At each pitch joint of a small robot arm, one link straddles the servo that drives it. Design that straddling piece.

- Datum: the pivot axis and the joint's middle plane.
- Drive side: a disc, 20 mm across, with its face 26 mm from the middle plane and four M3 threads on a 14 mm circle.
- Free side: a flanged bearing, 3 × 8 × 4 mm with a 0.9 mm flange, sits in the part, flange outward. Its inner ring rests on a pin that ends 24.8 mm from the middle plane.
- The next piece of the link is bolted on flat, 52.5 mm from the pivot, by four M3 bolts on a 14 mm circle.
- The servo and its holder sweep a radius of 42 mm about the pivot.
- The disc passes up to 3.25 N m.
- Outdoors; 30 a year.

Joining both sides of the servo to one flat face calls for a U, so I bend one from laser-cut 5052. The legs stand 52 mm apart inside, and one lies flat on the disc.

With its inner ring on the pin, the bearing has its flange 24.8 + 3.1 − 26 = 1.9 mm from the leg's inside. The sheet is 3.04 mm, for the back's sake, so the flange is sunk 1.14 mm into the leg's outside, in a recess 10 mm across. The disc's screw holes are left out of this leg, where they would come within 0.3 mm of the recess. The 7.99 mm seats are reamed through both legs after bending, because bending would throw them out of line, and the recess is cut in the same setting. A small countersink leads the bearing in.

The legs are 25 mm wide with round ends. The disc's leg takes the whole 3.25 N m edgewise, which gives about 12 MPa through two of its screw holes. Past the bend, though, the same torque twists the flat back, and this settles the sheet. At 1.9 mm the flange would need no recess, but if the free leg takes none of the torque, the back would see 3 × 3250 ÷ (25 × 1.9²) = 108 MPa in shear, and 5052-H32 yields at about 111. At 3.04 mm it sees 42 MPa. This sheet needs longer screws than 1.9 mm would, and I ask the arm's designer for them: M3 × 6 at the disc, which reach 3 mm into it, and M3 × 8 at the back. The back's inner face is 49.5 mm from the pivot, so the servo's holder swings past the bolts with over 5 mm to spare. The back has four bolt holes round a 6 mm one, and each leg has two further 3.4 mm holes. Tumbled, then anodised with the bearing's seat plugged: a 10 µm coat would take about 0.01 mm off the bore and double the press.

The part in CadQuery (millimetres):

```python
"""Fork. A long U: its back lies on x = 0, its pivot FORK_L along x."""

import cadquery as cq

THICK = 3.04
CLEAR = {2.5: 2.9, 3: 3.4, 4: 4.5, 5: 5.5}
PRESS = 0.01
HORN_PCD = 14
FORK_W, FORK_IN, FORK_L, FORK_HOLES = 25, 52, 52.5, (20, 35)
PIVOT_D = 8
PIVOT_MOUTH = 8.6
PIVOT_SEAT, PIVOT_RECESS = 1.9, 10  # from the leg's inside to the bearing's flange, and the width of the flange's recess

t, r = THICK, FORK_W / 2

# bent at an inside radius of one thickness
inside = (
    cq.Workplane("XY", origin=(t, 0, 0))
    .box(FORK_L + r, FORK_IN, 2 * FORK_W, centered=(False, True, True))
    .edges("|Z and <X")
    .fillet(t)
)
part = (
    cq.Workplane("XZ")
    .moveTo(0, -r)
    .lineTo(FORK_L, -r)
    .threePointArc((FORK_L + r, 0), (FORK_L, r))
    .lineTo(0, r)
    .close()
    .extrude(FORK_IN / 2 + t, both=True)
    .edges("|Z and <X")
    .fillet(2 * t)
    .cut(inside)
)

# The arm brackets' common holes: one in the middle and the horn's four round it.
part = (
    part.copyWorkplane(cq.Workplane("YZ"))
    .pushPoints([(0, 0)])
    .circle(6 / 2)
    .cutBlind(t)
    .copyWorkplane(cq.Workplane("YZ"))
    .polarArray(HORN_PCD / 2, 45, 360, 4)
    .circle(CLEAR[3] / 2)
    .cutBlind(t)
)

part = (
    part.copyWorkplane(cq.Workplane("XZ"))
    .pushPoints([(x, 0) for x in FORK_HOLES])
    .circle(CLEAR[3] / 2)
    .extrude(FORK_IN, both=True, combine="cut")
)

# in the disc's leg only, as the other has the recess
part = (
    part.copyWorkplane(cq.Workplane("XZ", origin=(FORK_L, 0, 0)))
    .polarArray(HORN_PCD / 2, 45, 360, 4)
    .circle(CLEAR[3] / 2)
    .cutBlind(-FORK_IN)
)

flange = cq.Workplane("XZ", origin=(FORK_L, -FORK_IN / 2 - PIVOT_SEAT, 0))
part = (
    part.copyWorkplane(flange)
    .pushPoints([(0, 0)])
    .circle(PIVOT_RECESS / 2)
    .cutBlind(t)  # sinks the bearing's flange
    .copyWorkplane(flange)
    .pushPoints([(0, 0)])
    .cskHole(PIVOT_D - PRESS, PIVOT_MOUTH, 90)  # the pivot, with the bearing's lead-in
)

result = part
```
